- Rear wall of a cabinet that holds lab samples above and electronics below; cooling air enters and leaves through it.
- Datum: the cabinet's middle, heights from the floor.
- It lies on two posts with M5 threads at x = ±330, heights 365, 780 and 1,195.
- The end walls' edges are at x = ±340. The floor plate's top is at 310; a cover sheet lies over everything at 1,250.
- Two fans with 76 mm round mouths sit 2 mm behind it at x = ±130, height 695. Each blows 50 m³/h outward.
- Two bought filter frames snap into 124 mm square holes in 2 mm panel, low down and clear of the fans.
- Fingers must not reach the fans.
- Wiped with disinfectant; 20 a year.

The filter frames are made for a 2 mm panel, so the wall is 2 mm 5052 sheet, laser-cut and powder-coated. It measures 679 x 938.5 mm: 0.5 mm clear of each end wall and 1.5 mm off the floor plate.

The air outlets are cut straight into the sheet, which saves two bought grilles. Each fan gets eleven upright slots, 4 mm wide and 76 long, at 7 mm pitch. Four millimetres keeps fingertips out. The slots open about 3,300 mm² a fan, but only some 2,600 of that lies over the round mouth, so 50 m³/h leaves at 50 / 3,600 / 0.0026 = 5.3 m/s on average, and faster round the fan's hub.

The filter holes are at x = ±200 and height 420. That puts the intake well under the outlets, so cool air rises past the electronics before it leaves. Six 5.5 mm holes match the posts' threads. The edges are broken before coating, so the paint holds there.

The model, in build123d:

```python
"""Back wall, drawn lying flat: x from the cabinet's middle, y the height from the floor, z from the outer face inward."""

from collections import defaultdict, namedtuple
from functools import cache
from types import SimpleNamespace as Sizes
from build123d import *

Z = Vector(0, 0, 1)
SIDES = (-1, 1)  # toward -x and +x from the cabinet's middle
CUT = Mode.SUBTRACT
CLEARANCE = {2.5: 2.9, 3: 3.4, 4: 4.5, 5: 5.5, 6: 6.6, 8: 9.0}
BASE = Sizes(length=800, width=580, height=300, corner=45, plate=10, windows=((-205, 205, 40, 180), (-205, 205, -190, -60)), bolts=(270, 205))
CABINET = Sizes(x=398, y=288.5, corner=45, skin=2, skin_from=340, floor=10, top=1250, deck=12, screws=(210, 35))
FRAME = Sizes(x=330, y=266, bearer=100, drop=12, rail_holes=220, cross_holes=190, gusset=6, gusset_post=100, gusset_rail=(40, 106))
FLOOR_TOP = BASE.height + CABINET.floor
WALL_SCREWS, BACK_GAP = (365, 780, 1195), 1.5
FAN = Sizes(x=130, z=695, side=80, depth=38, holes=71.5, mouth=76, tab=(96, 88), rings=3, gap=6, web=2.5, slots=11, slot=4, pitch=7)
INLET = Sizes(x=200, z=420, hole=124, bezel=(148, 4), depth=22)
Bore = namedtuple("Bore", "at along d depth m thread sink ream pitch", defaults=(0, 0, 0, False, 0))


def clear(at, along, m, depth):
    """A clearance hole for a screw."""
    return Bore(Vector(at), along, CLEARANCE[m], depth)


def frame(origin, z_dir, x_dir=None):
    return Plane(origin=origin, x_dir=x_dir, z_dir=z_dir).location


def outline(points, plane=Plane.XY):
    """A closed sketch. A third number rounds that corner, or chamfers it if negative."""
    plain, rounds = [], defaultdict(list)
    for k, (u, v, *size) in enumerate(points):
        here = Vector(u, v)
        if size and size[0] < 0:
            plain += [here - (Vector(*points[n % len(points)][:2]) - here).normalized() * size[0] for n in (k - 1, k + 1)]
        else:
            plain.append(here)
            if size and size[0]:
                rounds[size[0]].append(here)
    if sum(a.cross(b).Z for a, b in zip(plain, plain[1:] + plain[:1])) < 0:
        plain.reverse()
    with BuildSketch(plane) as sketch:
        Polygon(*[(p.X, p.Y) for p in plain], align=None)
        for radius, spots in rounds.items():
            fillet([v for v in sketch.vertices() if any((Vector(v) - p).length < 1e-5 for p in spots)], radius)
    return sketch.sketch


def rounded(x0, x1, y0, y1, r=0):
    return [(x0, y0, r), (x1, y0, r), (x1, y1, r), (x0, y1, r)]


def slab(points, z0, z1, mode=Mode.ADD, plane=Plane.XY):
    """Extrudes an outline between two heights over a plane."""
    extrude(outline(points, plane.offset(z0)), z1 - z0, dir=plane.z_dir, mode=mode)


def block(x0, x1, y0, y1, z0, z1, r=0, mode=Mode.ADD):
    slab(rounded(x0, x1, y0, y1, r), z0, z1, mode)


def pad(length, width, z0, z1, r=0, mode=Mode.ADD, at=(0, 0), plane=Plane.XY):
    slab(rounded(at[0] - length / 2, at[0] + length / 2, at[1] - width / 2, at[1] + width / 2, r), z0, z1, mode, plane)


@cache
def bore_shape(d, depth, m, thread, sink):
    r, over = (m or d) / 2, 0.3
    points = [(0, -over), (sink / 2 + over, -over), (r, sink / 2 - r)] if sink else [(0, -over), (r, -over)]
    if m and depth > thread:
        points += [(r, thread), (d / 2, thread), (d / 2, depth), (0, depth + 0.3 * d)]
    else:
        points += [(r, depth + over), (0, depth + over)]
    return Solid.revolve(outline(points, Plane.XZ).face(), 360, Axis.Z)


def drill(holes):
    add([bore_shape(*h[2:7]).moved(frame(h.at, h.along)) for h in holes], mode=CUT)


half = CABINET.skin_from - 0.5
with BuildPart() as part:
    block(-half, half, FLOOR_TOP + BACK_GAP, CABINET.top, 0, CABINET.skin, 1)
    for s in SIDES:
        pad(INLET.hole, INLET.hole, 0, CABINET.skin, 1, CUT, (s * INLET.x, INLET.z))
    with BuildSketch():  # the fans' outlets
        with Locations([(s * FAN.x, FAN.z) for s in SIDES]), GridLocations(FAN.pitch, 0, FAN.slots, 1):
            SlotOverall(FAN.mouth, FAN.slot, rotation=90)
    extrude(amount=CABINET.skin, mode=CUT)
    drill([clear((s * FRAME.x, z, 0), Z, 5, CABINET.skin) for s in SIDES for z in WALL_SCREWS])

result = part.part
```
